- Forms the body of a prosthetic fingertip, under a soft pad, with a bare back like a nail.
- Datum: tip joint pin; directions from there in the finger's side view.
- It mounts on a metal post, 5 x 5 mm, that leans 20° to the palm and ends 10 mm from the pin. An M2 x 6 cap screw, head 3.8 mm across, goes into the post's end along its axis; the thread is 5 mm deep.
- Next to the post, two cheeks of the middle segment turn against it by 44°. They measure 8.4 mm over both and are rounded 3 mm about the pin.
- The post's foot runs on into a lever, 5 mm wide, that is rounded 2.3 mm about a point 4.8 mm behind the pin and 6 mm short of it.
- The middle segment's cover turns with the cheeks. Its end lies about 3.5 mm short of the pin, and slopes away by 20° toward the palm.
- The pad is 1.1 mm thick and covers palm, flanks and the tip's end. Over the screw's way in it has a slit, 4.1 x 0.5 mm, that stretches open for the screw and its key.
- Finished fingertip: up to 17 mm wide, ending about 20 mm past the pin.
- 400 N on the tip, once. Clinics must be able to replace it.
- 600 a year; wet use.

The square post already stops rotation, so one axial screw is enough to hold the fingertip, and a clinic can change it with a hex key. The socket has 0.3 mm of play on 5 mm in each direction.

The screw's head sits on a 2 mm floor of nylon over the post. That leaves 4 mm of the M2 x 6 in the post's thread. A 4.1 mm port leads the head and key in from the tip, through the slit in the pad.

Room for the cheeks is 8.7 mm wide and rounded 3.3 mm about the pin, which clears them by 0.3 mm round the pin, but by only 0.15 mm on each side. The socket's play can use that up, so the fingertip must be centred between the cheeks as the screw is tightened. With the pad on, the fingertip is at most 15.0 mm wide, which leaves about 1.5 to 2 mm of nylon beside each cheek under the pad, and 1.2 mm at the palm edge of the room. The palm half of the rim slopes by 24°, so it still clears the middle segment's cover by 0.4 mm at full bend.

PA12 is tough and stands water. The curved skin, set back 1.1 mm under the pad, and the blind square socket come straight out of powder printing, without a mould. The bare back's rim is rounded 0.8 mm.

CAD program (build123d, mm):

```python
"""Tip fairing: the body of the fingertip.

The origin is the finger's knuckle pin, with x toward the palm, y across and z toward the tip. The tip joint pin, T, lies at x 2.6, z 61.
"""

import functools
import math
from build123d import *

def out(point, lean, distance):
    """The point that lies so far from another at that lean."""
    return point[0] + distance * math.sin(math.radians(lean)), point[1] + distance * math.cos(math.radians(lean))


def lean_of(a, b):
    return math.degrees(math.atan2(b[0] - a[0], b[1] - a[1]))


def eye(centre, radius):
    """A node of an outline that wraps round a circle; a plain node (x, z, r) is a corner rounded to r."""
    return *centre, radius, True


T = (2.6, 61)
CORE_W = 5
SCREW_HOLE = 2.2
POST_LEAN, POST_L, POST_H = 20, 10, 5
POST_END = out(T, POST_LEAN, POST_L)
PAD_T = 1.1
FAIRING_RIM_R = 0.8
ROOM_W = 8.7
MIDDLE_ROWS = [(26, -7.4, 10, 7.1, 0.2), (29, -9.4, 10.1, 7.2, 0.24), (33, -10.1, 10.2, 7.2, 0.27), (39, -9.6, 10.1, 7.2, 0.29), (45, -8.5, 9.9, 7.2, 0.33), (52, -6.9, 9.4, 7.2, 0.42), (57, -5.6, 9.1, 7, 0.48), (60, -4.2, 8.9, 6.5, 0.5)]
MIDDLE_FULL = (2.8, 3.6)
MIDDLE_SIDE = [(-2.2, 27.3, 2.5), (0.8, 33.5, 12), (5, 40.2, 12), (12, 46.4, 0), (12, 54.6, 0), (4, 57.5, 10), (-1.5, 57.7, 5), (-6, 59.4, 0), (-13, 59.4, 0), (-13, 31, 0), (-6.8, 27.3, 3)]
MIDDLE_SEAM = [(-5.2, 24), (-6.1, 33), (-5, 41), (-2.4, 49), (0.9, 57.3), (3, 62)]
TIP_ROWS = [(57, -4.9, 10.3, 6.7, 0.52), (61, -5, 11.1, 7.2, 0.52), (65.5, -3.9, 12.3, 7.5, 0.48), (71.5, -1.3, 13.8, 7.1, 0.45), (76, 2, 13.1, 5.7, 0.46), (79, 4.5, 11, 3.7, 0.48), (80.3, 6, 9.2, 1.9, 0.5), (80.7, 7.1, 7.9, 0.5, 0.5)]
TIP_FULL = (2.3, 2.6)
TIP_SIDE = [(-8, 63.2, 0), (-2, 58.9, 3), (2.6, 58.4, 5), (17, 64.8, 0), (17, 84, 0), (-8, 84, 0)]
TIP_SEAM = [(2.9, 55), (2.9, 62), (2.6, 66), (2.4, 69), (3.8, 72.5), (5.6, 76.5), (6.5, 80), (6.8, 86)]
TIP_ROOM = [(-4.2, 55, 0), (9.6, 55, 0), (9.6, 56, 0), eye(T, 3.3), (-1.4, 62.5, 1)]
POST_PLAY = 0.3
TIP_FLOOR = 2
TIP_PORT = 4.1
SIDES = {"middle": (MIDDLE_SIDE, MIDDLE_SEAM), "tip": (TIP_SIDE, TIP_SEAM)}


def at(point, y=0, lean=0):
    """A place in the finger, with its z axis at that lean."""
    return Pos(point[0], y, point[1]) * Rot(0, lean, 0)


def outline(nodes, plane=Plane.XZ):
    """A face bounded by lines and tangent arcs, counter-clockwise through corners and round eyes."""
    wrap = lambda node: node[2] if len(node) > 3 else 0
    lines, edges = [], []
    for a, b in zip(nodes, nodes[1:] + nodes[:1]):
        side = lean_of(a, b) + math.degrees(math.acos((wrap(a) - wrap(b)) / math.dist(a[:2], b[:2])))
        lines.append([Vector(out(a, side, wrap(a))), Vector(out(b, side, wrap(b)))])
    ways = [(b - a).normalized() for a, b in lines]
    for k, node in enumerate(nodes):
        setback = (node[2] - wrap(node)) * math.tan(math.radians(ways[k - 1].get_angle(ways[k])) / 2)
        lines[k - 1][1] -= ways[k - 1] * setback
        lines[k][0] += ways[k] * setback
    for k, node in enumerate(nodes):
        if node[2]:
            edges.append(Edge.make_tangent_arc(lines[k - 1][1], ways[k - 1], lines[k][0]))
        edges.append(Edge.make_line(*lines[k]))
    return plane * Face(Wire(edges))


def even(rows, count):
    """Rows at even steps, on curves that pass through the given ones and never overshoot them."""
    steps = [math.hypot(b[0] - a[0], max(abs(v - u) for u, v in zip(a[1:5], b[1:5]))) for a, b in zip(rows, rows[1:])]
    rates = [[(v - u) / h for u, v in zip(a, b)] for a, b, h in zip(rows, rows[1:], steps)]
    slopes = [rates[0], *([2 * p * q / (p + q) if p * q > 0 else 0 for p, q in zip(a, b)] for a, b in zip(rates, rates[1:])), rates[-1]]
    result = []
    for i in range(count):
        s, k = i * sum(steps) / (count - 1), 0
        while k < len(steps) - 1 and s > steps[k]:
            s, k = s - steps[k], k + 1
        t, h = s / steps[k], steps[k]
        result.append([(1 + 2 * t) * (1 - t) ** 2 * a + t * (1 - t) ** 2 * h * p + t * t * (3 - 2 * t) * b + t * t * (t - 1) * h * q
                       for a, b, p, q in zip(rows[k], rows[k + 1], slopes[k], slopes[k + 1])])
    return result


def inset(rows, wall):
    """The rows of the surface that lies a wall's thickness further in."""
    result = []
    for k, row in enumerate(rows):
        below, above = rows[max(k - 1, 0)], rows[min(k + 1, len(rows) - 1)]
        inward = [way * (above[i] - below[i]) / (above[0] - below[0]) for i, way in zip((1, 2, 3, 4), (1, -1, 1, -1))]
        sink = math.sin(math.atan(sum(inward) / 4))
        sides = [row[i] + way * wall * (math.hypot(1, s) - s * sink) for i, way, s in zip((1, 2, 3, 4), (1, -1, 1, -1), inward)]
        result.append([row[0] - wall * sink, *sides, *row[5:]])
    return result


def oval(count, fullness):
    """Points round a rounded square of half width 1, from the back; the fullness on each side is 2 for a circle."""
    for k in range(count):
        u, v = -math.cos(math.tau * k / count), -math.sin(math.tau * k / count)
        n = fullness(u, v)
        size = (abs(u) ** n + abs(v) ** n) ** (1 / n)
        yield u / size, v / size


def skin(sections):
    return Solid.make_loft([Wire([Edge.make_spline([Vector(p) for p in points], periodic=True, parameters=list(range(len(points) + 1)))]) for points in sections])


@functools.cache
def finger_skin(segment, depth=0):
    """The outer body of the middle or tip segment, or the one that lies so deep in it."""
    rows, fullness = (MIDDLE_ROWS, MIDDLE_FULL) if segment == "middle" else (TIP_ROWS, TIP_FULL)
    rows = inset(even([(z, back, palm, -half, half, share) for z, back, palm, half, share in rows], 14), depth)
    return skin([[(back + (palm - back) * (share + u * (1 - share if u > 0 else share)), v * half, z) for u, v in oval(20, lambda u, v: fullness[u > 0])]
                 for z, back, palm, _, half, share in rows])


def beside_seam(seam, side, shift=0):
    """The side view's part that lies toward the palm (1) or the back (-1) of a seam."""
    points = [Vector(x + shift, 0, z) for x, z in seam]
    far = [Vector(30 * side, 0, points[-1].Z), Vector(30 * side, 0, points[0].Z)]
    return Face(Wire([Edge.make_spline(points), *Wire.make_polygon([points[-1], *far, points[0]], close=False).edges()]))


def slab(face, width=30):
    """A side view drawn out evenly to both sides."""
    return Solid.extrude(Pos(0, -width / 2, 0) * face, (0, width, 0))


def back_shell(segment):
    """The bare nylon back of a segment, with its rims rounded."""
    side, seam = SIDES[segment]
    shell = finger_skin(segment) & slab(beside_seam(seam, -1)) & slab(outline(side))
    skins, ends = shell.faces().filter_by(GeomType.BSPLINE), shell.faces().filter_by(lambda face: face.geom_type in (GeomType.PLANE, GeomType.CYLINDER) and face.center().Z < TIP_SIDE[3][1])
    return shell.fillet(FAIRING_RIM_R, [edge for edge in ends.edges() if edge in skins.edges()])


with BuildPart() as fairing:
    add(finger_skin("tip", PAD_T))
    extrude(outline(TIP_SIDE), 15, both=True, mode=Mode.INTERSECT)
    add(back_shell("tip"))
    extrude(outline(TIP_ROOM), ROOM_W / 2, both=True, mode=Mode.SUBTRACT)
    with BuildSketch(Plane(at(POST_END, 0, POST_LEAN))):
        Rectangle(POST_H + POST_PLAY, CORE_W + POST_PLAY)
    extrude(amount=-POST_L, mode=Mode.SUBTRACT)
    with Locations(at(out(POST_END, POST_LEAN, 12), 0, POST_LEAN)):
        CounterBoreHole(SCREW_HOLE / 2, TIP_PORT / 2, 12 - TIP_FLOOR, 13)

result = fairing.part
```
